A hobby robot's centre leg, 124 mm wide, passes through a 268 mm long opening in the body's floor, and on each of its two faces one of these brackets ties it to that floor; two a year, used indoors. From the corner between leg face and floor, at the middle of the leg's width, M8 bolts go through the leg 24 mm up and 49 mm to either side, and through the floor 23 mm out and 152 mm to either side, while a 16 mm steel post stands on the bracket 18.5 mm out and 32 mm toward the robot's back, held by an M8 screw from below. At worst the leg pushes up with 2380 N and rocks along its width with 182 N m, shared by both brackets.

The bracket is a beam across the opening. Each takes 1190 N and 91 N m, so one floor bolt holds 595 + 91 / 0.304 = about 895 N, which bends the beam with 895 × 103 mm = 92 N m at the leg bolt.

A stock 40 × 40 × 4 steel angle has about 1300 mm³ of section modulus left at that bolt's hole. That gives 71 MPa against a yield of 235, so I only saw it to length, drill it and paint it.

At 340 mm long it reaches 18 mm past the outer floor bolts. All holes are 9 mm, which gives the M8 bolts some room to line up.

The post stands toward the back on both sides of the leg, which would make a left and a right bracket. I drill its hole at both +32 and −32 mm instead, so one piece and one drill jig serve both sides.

The model, in build123d:

```python
"""Leg angle."""

from build123d import *

PLATE_T = 18
CLEAR = {3: 3.4, 4: 4.5, 5: 5.5, 6: 6.6, 8: 9, 10: 11}
CORE_T, CHEEK_T = 22, 18
LEG_Y = CORE_T / 2 + CHEEK_T
ANGLE_W, ANGLE_T, ANGLE_L = 40, 4, 340
ANGLE_BOLT_Y, ANGLE_BOLT_Z = 52, 152
LEG_BOLT_X, LEG_BOLT_Z = 42, 49
TEE_BEAD_D = 37
RISER_Y, RISER_Z = LEG_Y + TEE_BEAD_D / 2, 32


def both(*angles):
    return [side * a for a in angles for side in (-1, 1)]


ANGLE_BASE_HOLES = [(ANGLE_BOLT_Y - LEG_Y, 0, z) for z in both(ANGLE_BOLT_Z)] + [(RISER_Y - LEG_Y, 0, z) for z in both(RISER_Z)]
ANGLE_LEG_HOLES = [(0, LEG_BOLT_X - PLATE_T, z) for z in both(LEG_BOLT_Z)]

with BuildPart() as angle:
    with BuildSketch():
        Rectangle(ANGLE_W, ANGLE_T, align=Align.MIN)
        Rectangle(ANGLE_T, ANGLE_W, align=Align.MIN)
    extrude(amount=ANGLE_L / 2, both=True)
    with Locations(*[Location(p, (90, 0, 0)) for p in ANGLE_BASE_HOLES], *[Location(p, (0, 90, 0)) for p in ANGLE_LEG_HOLES]):
        Hole(CLEAR[8] / 2)

result = angle.part
```
